The first of three sliding carriers in a chuck; the gripping jaw is bolted on top. Heights are from the chuck's face, radii from its axis.

- Way: 40 mm wide. Inside radius 88 mm it has a floor at -39 mm, and the inner teeth pass over it. Ribs on both sides, from -8 to -24 mm, leave 28 mm between them.
- Scroll: crest at -33.5 mm, groove floor at -39.5 mm, groove 6 mm wide, pitch 12 mm. Groove walls curve at 92 to 146 mm (outer) and 98 to 152 mm (inner), centred 1.9 mm to one side.
- With the joint's middle at radius 127 mm, grooves lie at 100, 112, 124 mm and so on.
- Joint at +10 mm: mating groove 12.7 mm wide and 4 mm deep; cross key 19.03 mm wide and 5 mm deep; M16 screws 76.2 mm apart, reaching 17 mm below the joint.
- Travel: 58 mm inward, 48 mm outward. Closed, it must clear its neighbours, which stand at 120 degrees.
- Grip: 17 kN. Chips and coolant.
- 150 a year.

Sliding under 17 kN among chips calls for a hard skin over a tough core, so this is 16MnCr5, milled, case hardened and ground on ways, joint and teeth.

The body is 39.95 mm wide, with 0.05 mm of play on the ribs. Elsewhere the side grooves are cut 0.3 mm deeper, so that only ground faces guide it. It is 124 mm long, which gives room for nine teeth and keeps at least two in the scroll at both ends of travel.

Each tooth is 5.8 mm wide. Its outer flank has a radius of 88 mm, tighter than any groove wall it meets, and its inner flank 160 mm, wider than any. Both therefore bear near the middle and never on their corners. If one tooth took the whole 17 kN, its shear stress would be about 80 MPa.

On top are a tongue 12.68 mm wide, a cross slot and two M16 threads. The nose is pointed to 120 degrees so that three can close together.

The model, in CadQuery:

```python
"""Master jaw A.

The origin is the middle of the joint, 10 mm in front of the chuck's face and 127 mm from its axis.
x points away from the axis, z out of the chuck.
"""

from math import pi, radians, tan
import cadquery as cq

FIT = 0.05
PITCH = {6: 1, 8: 1.25, 10: 1.5, 12: 1.75, 16: 2, 20: 2.5, 24: 3, 36: 2}
CORE = {6: 5, 8: 6.8, 10: 8.5, 12: 10.2, 16: 14, 20: 17.5, 36: 34}
JAW_THREAD = (16, 24)
WAY_W, WAY_DEPTH, WAY_NECK, WAY_RIB, WAY_RELIEF = 40, 39, 28, (-24, -8), 0.3
SCROLL_PITCH = 12
SPIRAL_R = 94
JAW_R = 127
JAW_Z = 10
MASTER_L, MASTER_H, TOOTH_H, TOOTH_W = 124, 43, 5.5, 5.8
TOOTH_OUTER_R, TOOTH_INNER_R = 88, 160  # clear the tightest and the widest turn of the spiral
TONGUE_W, TONGUE_H, CROSS_W, CROSS_H, JAW_SCREWS, JOINT_PLAY = 12.7, 3, 19.05, 5, (-38.1, 38.1), 0.02
NOSE_W = 12


def jaw_teeth(number):
    """The middles of a master jaw's teeth; each jaw is a third of a pitch on from the last."""
    first = SPIRAL_R - JAW_R + SCROLL_PITCH * (1 / 2 + (number - 1) / 3)
    return [x for k in range(-3, 9) if abs(x := first + k * SCROLL_PITCH) < MASTER_L / 2 - 8]


def jaw_plan(length, width, both_ends):
    """A jaw from the front: its nose is 120 degrees, so that three close on a thin rod."""
    x, back = length / 2, (width - NOSE_W) / 2 * tan(radians(30))
    outer = [(x - back, -width / 2), (x, -NOSE_W / 2)] if both_ends else [(x, -width / 2)]
    side = [(-x, -NOSE_W / 2), (back - x, -width / 2), *outer]
    return side + [(u, -v) for u, v in side[::-1]]


def way_section(top, play=0, relief=0):
    """A jaw way with its two guide ribs, (across, z); with play, the jaw that runs in it."""
    w, neck, floor = (WAY_W - play) / 2, WAY_NECK / 2 - relief, relief - WAY_DEPTH
    under, over = WAY_RIB[0] - play / 2, WAY_RIB[1] + play / 2
    side = [(w, floor), (w, under), (neck, under), (neck, over), (w, over), (w, top)]
    return side + [(-y, z) for y, z in side[::-1]]


number = 1
plan = jaw_plan(MASTER_L, WAY_W, False)

# the jaw's section with its tongue, cut to the plan
tongue = cq.Workplane("YZ").rect(TONGUE_W - JOINT_PLAY, 2 * TONGUE_H).extrude(MASTER_L, both=True)
part = (
    cq.Workplane("YZ", origin=(0, 0, -JAW_Z))
    .polyline(way_section(JAW_Z, FIT, WAY_RELIEF))
    .close()
    .extrude(MASTER_L, both=True)
    .union(tongue)
    .intersect(
        cq.Workplane("XY", origin=(0, 0, -MASTER_H))
        .polyline(plan)
        .close()
        .extrude(MASTER_H + TONGUE_H)
    )
)

# the scroll teeth
aside = SCROLL_PITCH / (2 * pi)  # the spiral's centre of curvature lies beside the axis
tips = cq.Workplane("XY", origin=(0, 0, -MASTER_H - TOOTH_H))
outer = tips.moveTo(TOOTH_W / 2 - TOOTH_OUTER_R, aside).circle(TOOTH_OUTER_R).extrude(TOOTH_H)
inner = tips.moveTo(-TOOTH_W / 2 - TOOTH_INNER_R, aside).circle(TOOTH_INNER_R).extrude(TOOTH_H)
tooth = tips.rect(SCROLL_PITCH, WAY_W - FIT).extrude(TOOTH_H).intersect(outer).cut(inner)
tooth_plan = tips.polyline(plan).close().extrude(TOOTH_H)
for x in jaw_teeth(number):
    part = part.union(tooth.translate((x, 0, 0)).intersect(tooth_plan))

# the cross slot and the jaw screws
part = part.cut(cq.Workplane("XY").box(CROSS_W, WAY_W, 2 * (CROSS_H + 1)))
thread, depth = JAW_THREAD
result = (
    part.copyWorkplane(cq.Workplane("XY", origin=(0, 0, TONGUE_H)))
    .pushPoints([(x, 0) for x in JAW_SCREWS])
    .cboreHole(CORE[thread], thread, depth, depth + 3 * PITCH[thread])
)
```
